This shaft winds the rope that drives one ankle of an exoskeleton. Datum: a side plate's outer face; z points outward along the axis.

- Bearings 6901 (12 x 24 x 6) at z = -6 to 0 and 22 to 28.
- Belt pulley, bore 12, at z = -22 to -10, with a DIN 6885 key 4 x 4 x 10. A loose 4 mm ring stands between it and the bearing.
- Encoder disc, bore 8, at z = 34 to 41; its case leaves room to z = 43.5.
- Rope: 2 mm polyethylene, its centre at 9 mm radius, greatest pull 1.46 kN.
- From standing, the drum winds on 1.3 turns and pays out 0.8.
- The rope's end must hold by a knot and be renewable with the shaft in place.
- 24 a year, dry.

Drum and shaft are one piece, because a separate drum on a 12 mm shaft would have only 2 mm of wall under the rope. It is turned from stainless steel 303, with both journals and the groove in one chucking, so the rope runs true to the bearings.

The groove has a 16 mm root, 1.1 mm radius and 2.3 mm lead. Standing, 4.5 turns lie on it. At a friction of 0.065 they leave e^(-1.84), about a sixth of the pull, to the knot; toes-up it is a fifth. Fully wound, 5.8 turns end at z = 16.8, still on the drum.

A 2.5 mm cross hole at z = 3.5 is countersunk where the rope enters. Opposite, a 5 mm pocket seats the knot below the surface. The rope's first half-turn crosses this pocket's mouth at z = 4.65, with about a fifth of the pull in it, and a sharp edge would chafe it. So on each side the groove bends down into the pocket over a lip of 0.5 mm radius, which is polished, and the pocket's own edge lies clear below the rope. The lips are cut no wider than the rope, because only 0.25 mm of land parts this turn from the next, which bears more.

Torque is 1.46 kN x 9 mm = 13.2 N m, or about 85 MPa of shear at the keyseat, taken as a 9.5 mm tube with a 5 mm bore. The shaft ends 0.5 mm inside the pulley's face, so an M5 end screw clamps pulley, ring and bearing against the 15 mm shoulder. Only 1 mm of metal separates its thread from the keyseat.

CAD program (CadQuery, mm):

```python
"""Drum shaft."""

from math import cos, radians, sin

import cadquery as cq

ROPE_D = 2
DRUM_D, DRUM_SHOULDER, DRUM_L, DRUM_STEP = 17.4, 15, 20, 1
GROOVE_LEAD, GROOVE_R = 2.3, 1.1
ROPE_R = 9
DRUM_ROOT = 2 * ROPE_R - ROPE_D
ROPE_ANCHOR = 3.5
ANCHOR_HOLE, ANCHOR_MOUTH, KNOT_SEAT, KNOT_FLOOR = 2.5, 4.5, 5, -1
LIP_R, LIP_ANGLE, LIP_FALL = 0.5, 22, 15  # polished lips where the rope crosses the knot's pocket: radius, degrees from its middle, and slope below the rope
DRUM_GAP = DRUM_L + 2 * DRUM_STEP
JOURNAL = 12
DRUM_BEARING_W = 6
STUB_D, STUB_END = 8, 42
PULLEY_W = 12
RING_L = 4
PULLEY_Z = -DRUM_BEARING_W - RING_L - PULLEY_W
KEY_W = 4
KEY_L = 10
KEYSEAT = 2.5
KEY_Z = PULLEY_Z + PULLEY_W - KEY_L / 2
SHAFT_END = PULLEY_Z + 0.5


LEAD_IN = 0.5
DRUM_PROFILE = [(0, SHAFT_END), (JOURNAL / 2 - LEAD_IN, SHAFT_END), (JOURNAL / 2, SHAFT_END + LEAD_IN), (JOURNAL / 2, 0), (DRUM_SHOULDER / 2, 0), (DRUM_SHOULDER / 2, DRUM_STEP),
                (DRUM_D / 2, 2 * DRUM_STEP), (DRUM_D / 2, DRUM_L), (DRUM_SHOULDER / 2, DRUM_GAP - DRUM_STEP), (DRUM_SHOULDER / 2, DRUM_GAP), (JOURNAL / 2, DRUM_GAP),
                (JOURNAL / 2, DRUM_GAP + DRUM_BEARING_W), (JOURNAL / 2 - LEAD_IN, DRUM_GAP + DRUM_BEARING_W + LEAD_IN), (STUB_D / 2, DRUM_GAP + DRUM_BEARING_W + LEAD_IN),
                (STUB_D / 2, STUB_END - LEAD_IN), (STUB_D / 2 - LEAD_IN, STUB_END), (0, STUB_END)]
END_TAP = 12  # depth of the M5 thread in the pulley's end


def make_lip():
    """The cutter that bends the groove down into the knot's pocket; y points out of the pocket."""
    groove_r = DRUM_ROOT / 2 + GROOVE_R  # the groove's middle line
    bend_r = LIP_R + GROOVE_R
    tilt = radians(LIP_ANGLE)

    def on_bend(angle):
        a = radians(angle)
        return (-(groove_r - bend_r) * sin(tilt) - bend_r * sin(a),
                (groove_r - bend_r) * cos(tilt) + bend_r * cos(a))

    start = on_bend(LIP_ANGLE)
    dip = (
        cq.Workplane("XY")
        .moveTo(*start)
        .threePointArc(on_bend((LIP_ANGLE - LIP_FALL) / 2), on_bend(-LIP_FALL))
        .polarLine(KNOT_SEAT / 2, -LIP_FALL)
        .wire()
    )
    section = (
        cq.Sketch()
        .circle(GROOVE_R - 0.01)  # starts just clear of the groove's wall
        .rect(ROPE_D, 2 * GROOVE_R, mode="i")  # spares the land beside the next turn
    )
    plane = cq.Plane(origin=(*start, 0), xDir=(0, 0, 1), normal=(cos(tilt), sin(tilt), 0))
    return cq.Workplane(plane).placeSketch(section).sweep(dip, transition="transformed")


def make_drum_shaft():
    """Drum and shaft in one. The rope lies in a round groove; its spare turns leave a sixth of the pull to the knot behind the cross hole."""
    shaft = cq.Workplane("XZ").polyline(DRUM_PROFILE).close().revolve(360, (0, 0, 0), (0, 1, 0))

    path = cq.Wire.makeHelix(GROOVE_LEAD, GROOVE_LEAD, DRUM_D / 2)
    one_turn = cq.Workplane("XZ").moveTo(DRUM_ROOT / 2 + GROOVE_R, 0).circle(GROOVE_R).sweep(path, isFrenet=True)
    for turn in range(-2, 9):
        shaft = shaft.cut(one_turn.translate((0, 0, ROPE_ANCHOR + turn * GROOVE_LEAD)))

    shaft = (
        shaft.copyWorkplane(cq.Workplane("YZ", origin=(DRUM_D / 2, 0, ROPE_ANCHOR)))
        .cskHole(ANCHOR_HOLE, ANCHOR_MOUTH, 90, depth=DRUM_D)
    )
    knot_floor = (KNOT_FLOOR, 0, ROPE_ANCHOR)
    shaft = shaft.cut(cq.Workplane("YZ", origin=knot_floor).circle(KNOT_SEAT / 2).extrude(-DRUM_D))
    shaft = shaft.cut(cq.Solid.makeCone(KNOT_SEAT / 2, 1, 0.9, cq.Vector(*knot_floor), cq.Vector(1, 0, 0)))

    lip = make_lip().val()
    climb = GROOVE_LEAD * LIP_ANGLE / 360 / ((DRUM_ROOT / 2 + GROOVE_R) * sin(radians(LIP_ANGLE)))  # slope of the groove across the pocket
    for side in (-1, 1):  # bends the groove down into the pocket from both sides
        plane = cq.Plane(
            origin=(0, 0, ROPE_ANCHOR + GROOVE_LEAD / 2),
            xDir=(0, side, -side * climb),
            normal=(0, side * climb, side),
        )
        shaft = shaft.cut(cq.Workplane(obj=lip.moved(plane.location)))

    keyseat = cq.Workplane("YZ", origin=(JOURNAL / 2 - KEYSEAT, 0, KEY_Z)).slot2D(KEY_L, KEY_W, 90).extrude(KEY_W)
    shaft = shaft.cut(keyseat)

    end = cq.Workplane("XY", origin=(0, 0, SHAFT_END))
    shaft = shaft.cut(end.circle(5 / 2).extrude(END_TAP))
    shaft = shaft.cut(cq.Workplane("XY", origin=(0, 0, SHAFT_END)).circle(4.2 / 2).extrude(END_TAP + 3))
    return shaft


result = make_drum_shaft()
```
